- Job: close the encoder's room at the back of a servo motor against dust, and come off for service with ordinary tools.
- Datum: the joint face with the rear shield.
- Shield: bore of 92 mm, straight for 6 mm; round rim about 100 mm across; four blind 3.2 mm holes, 12 deep, on a 101 circle at 45°, for ST3.5 × 13 tapping screws.
- Encoder: 50 mm across, on the axis, reaching 0.2 mm behind the datum. Keep at least 3 mm off it.
- Room: at most 12 mm behind the datum.
- Loads: handling and the screws only.
- Up to 125 °C. 8,000 a year.

With no load but handling, the cover can be a thin A380 die casting: 2.5 mm at the back and 8 mm tall, which leaves 5.3 mm behind the encoder. Its side slopes 15°, so it leaves the die easily.

A pilot 5.5 mm long is turned to fit the 92 mm bore with 0.04 mm of play. It carries an O-ring of 2 mm cord, squeezed by a fifth. A seal on the pilot does not depend on how evenly four small screws press a flat joint.

That O-ring also grips the bore, so the cover would be hard to pull off. Two notches, 7 mm wide and 1.5 mm deep, are cast into the joint face for a lever. They start at 47 mm radius, outside the bore, and leave the seal alone.

Four lugs with 3 mm under the screw heads leave 10 mm of each screw in its hole.

The part in FreeCAD (millimetres):

```python
"""Rear cover."""

import FreeCAD as App
import Part
from FreeCAD import Vector
from math import acos, cos, degrees, radians, sin, tan

FRAME = 113.7
LENGTH = 179  # mounting face to the back of the cover
STOCK = 0.6
LEAD_IN = 0.5
SPIGOT_PLAY = 0.04
GLAND_DEPTH = 1.6
GLAND_W = 2.65
GLAND_FROM_FACE = 1.4
HOUSING_END_AT = 140
SHIELD_L = 31
TUB_D = 100
TUB_BORE = 92
LUG_CIRCLE = 101
LUG_R = 4.3
COVER_AT = HOUSING_END_AT + SHIELD_L
COVER_H = LENGTH - COVER_AT
COVER_RIM_T, COVER_WALL, COVER_PILOT_H, COVER_ID, DOME_D, COVER_HOLE = 3, 2.5, 5.5, 83, 91, 3.9
PRY_W, PRY_DEPTH, PRY_CIRCLE = 7, 1.5, 94  # two notches in the joint face for a lever

ORIGIN, Z_AXIS = Vector(0, 0, 0), Vector(0, 0, 1)


def polar(radius, angle):
    return radius * cos(radians(angle)), radius * sin(radians(angle))


def lean(height, angle):
    """How far a drafted wall moves over its height."""
    return height * tan(radians(angle))


def line(start, end):
    return Part.LineSegment(start, end).toShape()


def arc(start, middle, end):
    return Part.Arc(start, middle, end).toShape()


def turned(points, rounded=(), radius=0):
    """A closed outline of (r, z) points, revolved about z."""
    corners = [Vector(r, 0, z) for r, z in points]
    path = []
    for k, corner in enumerate(corners):
        if k in rounded:
            before = (corners[k - 1] - corner).normalize()
            after = (corners[(k + 1) % len(corners)] - corner).normalize()
            half = before.getAngle(after) / 2
            middle = corner + (before + after).normalize() * (radius / sin(half) - radius)
            path.append((corner + before * (radius / tan(half)), middle, corner + after * (radius / tan(half))))
        else:
            path.append((corner,))
    edges = []
    for k, stop in enumerate(path):
        edges.append(line(path[k - 1][-1], stop[0]))
        if len(stop) == 3:
            edges.append(arc(*stop))
    return Part.Face(Part.Wire(edges)).revolve(ORIGIN, Z_AXIS, 360)


def spigot_cut(diameter, height, face, way, reach):
    """What the lathe takes from round a spigot: joint face, O-ring groove and lead-in."""
    r, z = (diameter - SPIGOT_PLAY) / 2, lambda h: face + way * h
    floor, near, far = diameter / 2 - GLAND_DEPTH, GLAND_FROM_FACE, GLAND_FROM_FACE + GLAND_W
    return [(FRAME, face), (r, face), (r, z(near)), (floor, z(near)), (floor, z(far)), (r, z(far)), (r, z(height - LEAD_IN)),
            (r - LEAD_IN, z(height)), (reach, z(height)), (reach, z(height + 2 * STOCK)), (FRAME, z(height + 2 * STOCK))]


LUGS = [polar(LUG_CIRCLE / 2, 45 + 90 * k) for k in range(4)]


def lug_quarter(radius, z, inset):
    """A quarter of the drum's outline: a lug on +x, its two blends and the rim up to the next lug."""
    blend = 1.5
    axis, lug = Vector(0, 0, z), Vector(LUG_CIRCLE / 2, 0, z)
    reach = radius + blend
    turn = degrees(acos((reach ** 2 + lug.x ** 2 - (LUG_R + blend) ** 2) / (2 * reach * lug.x)))
    centre = Vector(*polar(reach, turn), z)
    to_axis, to_lug = (axis - centre).normalize(), (lug - centre).normalize()
    rim = centre + to_axis * (blend + inset)
    middle = centre + (to_axis + to_lug).normalize() * (blend + inset)
    neck = centre + to_lug * (blend + inset)
    rim_2, middle_2, neck_2 = [Vector(p.x, -p.y, p.z) for p in (rim, middle, neck)]
    tip = Vector(lug.x + LUG_R - inset, 0, z)
    rim_middle = Vector(*polar(radius - inset, 45), z)
    rim_end = Vector(*polar(radius - inset, 90 - turn), z)
    return Part.Wire([
        line(axis, rim_2),
        arc(rim_2, middle_2, neck_2),
        arc(neck_2, tip, neck),
        arc(neck, middle, rim),
        arc(rim, rim_middle, rim_end),
        line(rim_end, axis),
    ])


def lugged_drum(radius, depth, angle):
    """A drafted drum behind the parting, with the four lugs of the cover screws."""
    quarter = Part.makeLoft([lug_quarter(radius, STOCK, 0), lug_quarter(radius, STOCK - depth, lean(depth, angle))], True, True)
    quarters = [quarter.rotated(ORIGIN, Z_AXIS, 45 + 90 * k) for k in range(4)]
    return quarters[0].multiFuse(quarters[1:]).removeSplitter()


def pry_outline(z, inset):
    """A notch with rounded inner corners, open to the outside of the rim."""
    near, far = PRY_CIRCLE / 2 + inset, PRY_CIRCLE / 2 + PRY_W - inset
    half, r = PRY_W / 2 - inset, 1.5 - inset
    bulge = r * (1 - cos(radians(45)))
    return Part.Wire([
        line(Vector(far, -half, z), Vector(far, half, z)),
        line(Vector(far, half, z), Vector(near + r, half, z)),
        arc(Vector(near + r, half, z), Vector(near + bulge, half - bulge, z), Vector(near, half - r, z)),
        line(Vector(near, half - r, z), Vector(near, r - half, z)),
        arc(Vector(near, r - half, z), Vector(near + bulge, bulge - half, z), Vector(near + r, -half, z)),
        line(Vector(near + r, -half, z), Vector(far, -half, z)),
    ])


def pry_notches():
    notch = Part.makeLoft([pry_outline(STOCK, 0), pry_outline(-PRY_DEPTH, lean(STOCK + PRY_DEPTH, 8))], True, True)
    return [notch, notch.rotated(ORIGIN, Z_AXIS, 180)]


def cover_casting():
    top, pilot, dome, inner, floor = COVER_PILOT_H + STOCK, TUB_BORE / 2 + STOCK, DOME_D / 2, COVER_ID / 2, COVER_WALL - COVER_H
    casting = lugged_drum(TUB_D / 2, COVER_RIM_T + STOCK, 3)
    casting = casting.fuse(turned([(0, top), (pilot - lean(COVER_PILOT_H, 3), top), (pilot, STOCK), (dome + 2, STOCK), (dome + 2, -COVER_RIM_T), (dome, -COVER_RIM_T),
                                   (dome - lean(COVER_H - COVER_RIM_T, 15), -COVER_H), (0, -COVER_H)], rounded=(5, 6), radius=1.8)).removeSplitter()
    casting = casting.cut(turned([(0, top), (inner + lean(top - floor, 4), top), (inner, floor), (0, floor)], rounded=(2,), radius=1.5))
    for notch in pry_notches():
        casting = casting.cut(notch)
    return casting


cover = cover_casting()
cover = cover.cut(turned(spigot_cut(TUB_BORE, COVER_PILOT_H, 0, 1, COVER_ID / 2 - 2)))
for x, y in LUGS:
    cover = cover.cut(Part.makeCylinder(COVER_HOLE / 2, COVER_H + COVER_PILOT_H, Vector(x, y, -COVER_H)))

result = cover.removeSplitter()
Part.show(result)
```
